Each axis has two of these, 400 a year, and each carries one end of the belt pulley's shaft in a 6004 bearing (20 x 42 x 12) under up to 1,175 N of radial load. It fits a housing with a 68 mm recess, 6 deep, a 52 mm bore behind it and four M3 threads on a 60 mm circle; the bearing's outer face lies 3 mm inside the housing's face, and the shaft needs about 0.2 mm of end float between the pair. On the outside, either a motor housing centres on 50 mm or a 50 mm cover locates with a 32.9 mm pilot and two M3 screws 38 apart, and a shaft circlip 28 mm over its lugs must turn freely.

All the working surfaces are round and share one axis, so I turn the flange from 6061-T6 bar. The bearing seat, inner spigot and pilot bore are cut in one chucking, which keeps the shaft true to the housing.

The 51.96 mm spigot enters the housing's bore and leaves a 5 mm wall round the 42 mm seat. A lip stops 0.1 mm short of the bearing, so two flanges give the shaft its 0.2 mm of float. The lip's 33 mm bore clears the circlip and centres the cover.

Outside, a spigot of 49.98 mm, 3 long, centres the motor housing. The M3 heads are sunk 3.3 mm to keep the face clear. Two M4 threads take jacking screws that push the flange out of its close fit.

The model, in CadQuery:

```python
"""Bearing flange."""

import math
import cadquery as cq

BOTH = (-1, 1)
LEAD = 0.3  # lead-in at the mouths of holes
EDGE = 0.5  # chamfer of outer edges


def chamfered(steps):
    """The points (diameter, z) of a turned profile, with its chamfers cut."""
    points = []
    for i, (d, z, c) in enumerate(steps):
        for other_d, other_z, _ in (steps[i - 1], steps[(i + 1) % len(steps)]) if c else ():
            share = c / math.hypot((other_d - d) / 2, other_z - z)
            points.append((d + (other_d - d) * share, z + (other_z - z) * share))
        if not c:
            points.append((d, z))
    return points


HEAD_HALF = 35
FLANGE_D = 68
FLANGE_PCD = 60
FLANGE_T = 6
CHAMBER_D = 52
FLANGE_SCREWS = [(FLANGE_PCD / 2 * math.cos(a), FLANGE_PCD / 2 * math.sin(a)) for a in map(math.radians, (45, 135, 225, 315))]
DRIVE_BEARING = (20, 42, 12, 27)  # 6004: bore, outside, width, inner ring's outside
SHOULDER = 20
FLOAT = 0.1
BEARING_END = SHOULDER + DRIVE_BEARING[2]
SPIGOT_D, SPIGOT_L = 50 - 0.02, 3
PILOT_D = 33
FLANGE_L, FLANGE_LIP, FLANGE_CBORE = HEAD_HALF - SHOULDER + 0.5, HEAD_HALF - BEARING_END - FLOAT, (6, 3.3)
FLANGE_STEPS = [(PILOT_D, SPIGOT_L, LEAD), (SPIGOT_D, SPIGOT_L, EDGE), (SPIGOT_D, 0, 0), (FLANGE_D - 0.3, 0, LEAD), (FLANGE_D - 0.3, -FLANGE_T, LEAD),
                (CHAMBER_D - 0.04, -FLANGE_T, 0), (CHAMBER_D - 0.04, -FLANGE_L, EDGE), (DRIVE_BEARING[1], -FLANGE_L, EDGE), (DRIVE_BEARING[1], -FLANGE_LIP, 0),
                (PILOT_D, -FLANGE_LIP, LEAD)]
COVER_PCD = 38

flange = (
    cq.Workplane("XZ")
    .polyline([(d / 2, z) for d, z in chamfered(FLANGE_STEPS)])
    .close()
    .revolve(360, (0, 0), (0, 1))
)

# flange screws
flange = (
    flange.copyWorkplane(cq.Workplane("XY"))
    .pushPoints(FLANGE_SCREWS)
    .cboreHole(3.4, *FLANGE_CBORE)
)

# jacking threads
flange = (
    flange.copyWorkplane(cq.Workplane("XY"))
    .pushPoints([(side * FLANGE_PCD / 2, 0) for side in BOTH])
    .cskHole(4, 4 + 2 * LEAD, 90)
)

# cover screws
flange = (
    flange.copyWorkplane(cq.Workplane("XY", origin=(0, 0, SPIGOT_L)))
    .pushPoints([(side * COVER_PCD / 2, 0) for side in BOTH])
    .cskHole(3, 3 + 2 * LEAD, 90)
)

result = flange
```
